A robot cleaner has one long start button in the front panel of its top; this ring frames the button with a bright metallic look and keeps it from coming out upwards. Measured up from the deck under the panel, the panel's underside lies at 3.7 mm and its top at 7 mm, with a round-ended hole of 37.2 × 18.4 mm; the deck is flat apart from a 22 × 8.2 mm opening below the button. The button is 34.4 × 15.6 mm with a flange of 37 × 18.2 mm that rests between 1.0 and 2.2 mm, moves down 1 mm under a finger, and must be caught after 0.4 mm of upward play; 50,000 rings are needed a year.

The panel lies over the ring, so I let it trap the ring and need no screws. A flange of 41.4 × 22.6 mm stands on the deck and fills the 3.7 mm up to the panel's underside. Above it a collar of 37 × 18.2 mm passes the hole with 0.1 mm a side and ends 0.2 mm proud of the panel, with a 0.3 mm chamfer.

Inside, a shoulder at 2.6 mm catches the button's flange after its 0.4 mm of play. The opening above leaves the button about 0.25 mm a side, and the collar's wall is about 1.05 mm. Below the shoulder the chamber is 38.6 × 19.8 mm, so the flange moves freely.

Injection-moulded ABS takes chrome plate well, which gives the metallic look. Outside and inside both narrow upwards, so the ring draws straight from the mould, and the gate sits on the flange where the panel hides it.

The part in build123d (millimetres):

```python
"""Button bezel; z counts from the ground under the robot, so the deck on which the ring stands lies at z = 73."""

import math
from build123d import *

WALL = 3.3
DRAFT = 1
SLIGHT = 0.6
HEIGHT = 80
DECK_Z = 73
BEZEL_L = 37
BEZEL_W = 18.2
BEZEL_RIM = 1.1
UNDER_TOP_Z = HEIGHT - WALL
SHOULDER_Z = UNDER_TOP_Z - BEZEL_RIM
CUT = Mode.SUBTRACT


def stadium(length, width):
    with BuildSketch() as sketch:
        SlotOverall(length, width)
    return sketch.sketch


def prism(sketch, root, tip, taper=DRAFT):
    """The sketch at height root, narrowing toward tip, which may lie above or below."""
    way = (0, 0, math.copysign(1, tip - root))
    with BuildPart() as feature:
        extrude(sketch, abs(tip - root), dir=way)
        if taper:
            draft([f for f in feature.faces() if abs(f.normal_at().Z) < 0.5], Plane((0, 0, 0), z_dir=way), taper)
    return feature.part.moved(Location((0, 0, root)))


with BuildPart() as bezel:
    add(prism(stadium(BEZEL_L + 4.4, BEZEL_W + 4.4), DECK_Z, UNDER_TOP_Z))
    add(prism(stadium(BEZEL_L, BEZEL_W), UNDER_TOP_Z, HEIGHT + 0.2))
    chamfer(bezel.faces().sort_by(Axis.Z)[-1].edges(), 0.3)
    add(prism(stadium(BEZEL_L + 1.6, BEZEL_W + 1.6), DECK_Z - 0.5, SHOULDER_Z), mode=CUT)
    add(prism(stadium(BEZEL_L - 2 * BEZEL_RIM + 0.1, BEZEL_W - 2 * BEZEL_RIM + 0.1), SHOULDER_Z - 0.5, HEIGHT + 1, SLIGHT), mode=CUT)

result = bezel.part
```
